Datum: the worm's axis, with zero above the wheel's centre; the wheel lies below, at 63 mm centres.

- Role: holds the worm and motor that swing a robot's flippers.
- Worm: thread 30 mm in diameter and 34 mm long, between 20 mm hubs that reach from −24 to 32.1; the wheel is 105.6 mm in diameter and 18 mm wide.
- Bearings: 20 × 32 × 7 mm at −38 to −31; double-row thrust bearing, 12 × 32 × 15.9 mm, at 33.1 to 49, closed by a steel cap.
- Gearhead: face at −61, 32 mm pilot that measures 31.92 mm, four M5 threads on 40 mm.
- Side walls: 158 mm apart, 8 mm thick. Each offers a 5 mm dowel slot at −52 and a 5 mm dowel hole at 40, and M6 holes 10 mm above and below each of them.
- Grease case: meets a flat 19 mm below the axis, with four 2.9 mm screws at ±36 along and ±38 across.
- Load: 190 N m at the wheel, so 3.8 kN along the worm.
- 20 a year.

Mesh and alignment rule this part, so bearings, motor and mounting faces belong in one solid. It is milled from a 6061 block, 110 × 158 × 38 mm.

The gearhead's pilot and the front bearing are both 32 mm, so a single bore locates both and keeps them in line. At 31.98 mm it holds the bearing by a press fit, and the pilot slides in with 0.06 mm of play. At the other end the thrust bearing sits against a 2.1 mm shoulder. Its shear area is π × 32 × 2.1 = 211 mm², or 18 MPa at 3.8 kN.

A pocket, open below, lets the wheel reach the worm; a 2 mm roof keeps the grease in. Clearance holes on the 40 mm circle let four long bolts clamp cap, bridge and gearhead together.

Two further pockets from above remove weight. They leave a 3 mm floor for the grease case's screws and 18 mm thick feet, deep enough for the M6 threads. Dowel holes between the screws fix the 63 mm centres. They are reamed in a jig that locates on the bearing seats.

The model, in CadQuery:

```python
"""Worm bridge: x runs along the worm, y up and away from the wheel, z across."""

import math
import cadquery as cq

SIDES = (1, -1)  # right, left
PITCHES = {3: 0.5, 4: 0.7, 5: 0.8, 6: 1, 8: 1.25}
CLEAR = {3: 3.4, 4: 4.5, 5: 5.5, 6: 6.6, 8: 9}


def polar(r, degrees):
    return r * math.cos(math.radians(degrees)), r * math.sin(math.radians(degrees))


def circle_of(d, count, first=0):
    return [polar(d / 2, first + 360 * k / count) for k in range(count)]


SLIM_BEARING = (20, 32, 7)  # 6804
THRUST_BEARING = (12, 32, 15.9)  # 3201
SLIM_SEAT, THRUST_SEAT = (  # outer rings are pressed into N7 seats
    b[1] - (0.02 if b[1] > 25 else 0.01) for b in (SLIM_BEARING, THRUST_BEARING))
PLATE_T = 8
WALL_IN = 79
GEARHEAD_CIRCLE = 40
GEARHEAD_BOLTS = circle_of(GEARHEAD_CIRCLE, 4, 45)
BRIDGE_FRONT, BRIDGE_BACK, BRIDGE_H, BRIDGE_R, BRIDGE_ROOF, BRIDGE_FLOOR = -61, 49, 38, 7, 2, 3
WORM_POCKET, BRIDGE_POCKETS = (-31, 31, -22, 22), [(-55, 43, 26, 61), (-55, 43, -61, -26)]  # along the worm, across it; the first is open below, the others above
THRUST_AT = BRIDGE_BACK - THRUST_BEARING[2]
BRIDGE_FEET, BRIDGE_PIN = (-52, 40), (5, 16)  # at each foot a dowel, between two screws, sets the centres of the mesh
BRIDGE_SCREWS = [(w, j * 10) for w in BRIDGE_FEET for j in SIDES]
CASE_SCREWS = [(w * 36, s * 38) for w in SIDES for s in SIDES]
WORM_SEAT = WORM_POCKET[0]


def revolved(points):
    """A half section (radius, z) revolved about z."""
    return cq.Workplane("XZ").polyline(points).close().revolve(360, (0, 0), (0, 1)).val()


def tapped(d, depth):
    """A blind thread, down from the origin, with its tap drill and the drill's point below it."""
    r, core, deep = d / 2, (d - PITCHES[d]) / 2, depth + 3 * PITCHES[d]
    return revolved([(0, 0), (r, 0), (r, -depth), (core, -depth), (core, -deep), (0, -deep - 0.6 * core)])


def reamed(pin, depth):
    """A blind hole for a dowel, 1 mm deeper than it reaches."""
    r, deep = pin / 2, depth + 1
    return revolved([(0, 0), (r, 0), (r, -deep), (0, -deep - 0.6 * r)])


BRIDGE_BORES = [(SLIM_SEAT, BRIDGE_FRONT, WORM_SEAT), (THRUST_SEAT, THRUST_AT, BRIDGE_BACK), (27, WORM_POCKET[1], THRUST_AT)]


def bridge_pocket(sizes, floor):
    """A pocket with round corners, upward from the height of its floor."""
    x0, x1, z0, z1 = sizes
    return (
        cq.Workplane("XY")
        .box(x1 - x0, BRIDGE_H, z1 - z0)
        .edges("|Y")
        .fillet(BRIDGE_R)
        .translate(((x0 + x1) / 2, floor + BRIDGE_H / 2, (z0 + z1) / 2))
    )


bridge = (
    cq.Workplane("XY")
    .box(BRIDGE_BACK - BRIDGE_FRONT, BRIDGE_H, 2 * WALL_IN)
    .translate(((BRIDGE_FRONT + BRIDGE_BACK) / 2, 0, 0))
    .cut(bridge_pocket(WORM_POCKET, -BRIDGE_H / 2 - BRIDGE_ROOF))
)
for pocket in BRIDGE_POCKETS:
    bridge = bridge.cut(bridge_pocket(pocket, BRIDGE_FLOOR - BRIDGE_H / 2))

for d, a, b in BRIDGE_BORES:
    over = 1 if a == BRIDGE_FRONT or b == THRUST_AT else 0
    bridge = bridge.cut(
        cq.Workplane("YZ", origin=(a - over, 0, 0)).circle(d / 2).extrude(b - a + 2 * over)
    )

# gearhead bolts, through both end walls into the worm's pocket
for w, to, way in zip((BRIDGE_FRONT, BRIDGE_BACK), WORM_POCKET, SIDES):
    bridge = bridge.cut(
        cq.Workplane("YZ", origin=(w, 0, 0))
        .pushPoints(GEARHEAD_BOLTS)
        .circle(CLEAR[5] / 2)
        .extrude(way * (abs(w - to) + 2))
    )

# screws and dowels in the feet
screw_hole = tapped(6, 12)
pin_hole = reamed(BRIDGE_PIN[0], BRIDGE_PIN[1] - PLATE_T)
for s in SIDES:
    foot = cq.Plane(origin=(0, 0, s * WALL_IN), xDir=(1, 0, 0), normal=(0, 0, s))
    screws = cq.Workplane(foot).pushPoints(BRIDGE_SCREWS).eachpoint(lambda loc: screw_hole.moved(loc), True)
    pins = cq.Workplane(foot).pushPoints([(w, 0) for w in BRIDGE_FEET]).eachpoint(lambda loc: pin_hole.moved(loc), True)
    bridge = bridge.cut(screws).cut(pins)

# case screws, through the floors of the outer pockets
bridge = bridge.cut(
    cq.Workplane("XZ", origin=(0, -BRIDGE_H / 2, 0))
    .pushPoints(CASE_SCREWS)
    .circle(3.2 / 2)
    .extrude(-BRIDGE_FLOOR)
)

result = bridge
```
